Four sliding air tubes, each 5.96 mm in diameter, enter the front of a slide's body, and each needs a removable piece to keep its lip seal in place. From the body's front face, an M12 × 1 thread runs 6 mm deep and ends in a flat floor at 7.5 mm, where the 9 mm seal seat begins; the seal's wiper lip stands 1.2 mm forward of that floor. A moving plate closes to 1.5 mm from the front face, so nothing may stand proud. Air at 8 bar pushes the seal outward with about 29 N. The customer changes seals with hand tools; 2400 pieces a year.

Seals get changed, so this is a hollow screw, turned in brass C360, which cuts cleanly and runs smoothly in an aluminium thread.

It is 7.4 mm long in a seat 7.5 mm deep and so ends 0.1 mm below the face. It stops on its nose, which is 10.6 mm in diameter and 2.6 mm long, plain where the body's thread has run out. That fixes the groove's length however hard the gland is tightened.

The 7.5 mm bore is a compromise between two neighbours. It is narrower than the 9 mm seal, whose heel therefore rests on the nose, and wide enough for the wiper lip to stand inside and for the tube to pass untouched.

No head can stand proud, so the drive is internal: an 8 mm hexagon, broached 3.5 mm deep. A round pilot 4.5 mm deep gives the broach's chips somewhere to go.

CAD program (CadQuery, mm):

```python
"""Tube gland."""

import math
import cadquery as cq

LEAD = 0.4  # lead-in of a hole where no other is given
LIP_LEAD = 0.5  # lead-in of the key's socket
NUT_M = 12
NUT_NOSE_D = 10.6
TUBE_GLAND_L = 7.4
TUBE_GLAND_NOSE = 2.6
TUBE_GLAND_ID = 7.5
TUBE_GLAND_KEY, TUBE_GLAND_KEY_DEPTH, TUBE_GLAND_PILOT = 8, 3.5, 4.5


def hole(*steps, lead=LEAD, point=False):
    """A hole down from z = 0 in steps of (diameter, depth), with a lead-in, and a flat floor or a drill's point."""
    outline, top = [(0, 0), (steps[0][0] / 2 + lead, 0)] if lead else [(0, 0)], -lead
    for d, depth in steps:
        outline += [(d / 2, top), (d / 2, -depth)]
        top = -depth
    outline.append((0, top - point * steps[-1][0] / 2 / math.tan(math.radians(59))))
    return cq.Workplane("XZ").polyline(outline).close().revolve(360, (0, 0), (0, 1))


def hexagon(flats, z, length):
    return cq.Workplane("XY", origin=(0, 0, z)).polygon(6, flats / math.cos(math.radians(30))).extrude(length)


def nut_blank(nose, length):
    """The outside of the gland: a plain nose on z = 0, then the thread, chamfered at both ends."""
    r, rise = NUT_NOSE_D / 2, (NUT_M - NUT_NOSE_D) / 2
    return (
        cq.Workplane("XZ")
        .polyline([(0, 0), (r, 0), (r, nose), (r + rise, nose + rise), (r + rise, length - rise), (r, length), (0, length)])
        .close()
        .revolve(360, (0, 0), (0, 1))
    )


result = (
    nut_blank(TUBE_GLAND_NOSE, TUBE_GLAND_L)
    # the round pilot of the key's socket, from the front end
    .cut(hole((TUBE_GLAND_KEY, TUBE_GLAND_PILOT), lead=LIP_LEAD, point=True).translate((0, 0, TUBE_GLAND_L)))
    # the seal's heel bears on the nose, and its wiper stands in this bore
    .faces("<Z").workplane(origin=(0, 0, 0)).hole(TUBE_GLAND_ID)
    .cut(hexagon(TUBE_GLAND_KEY, TUBE_GLAND_L - TUBE_GLAND_KEY_DEPTH, TUBE_GLAND_KEY_DEPTH))
)
```
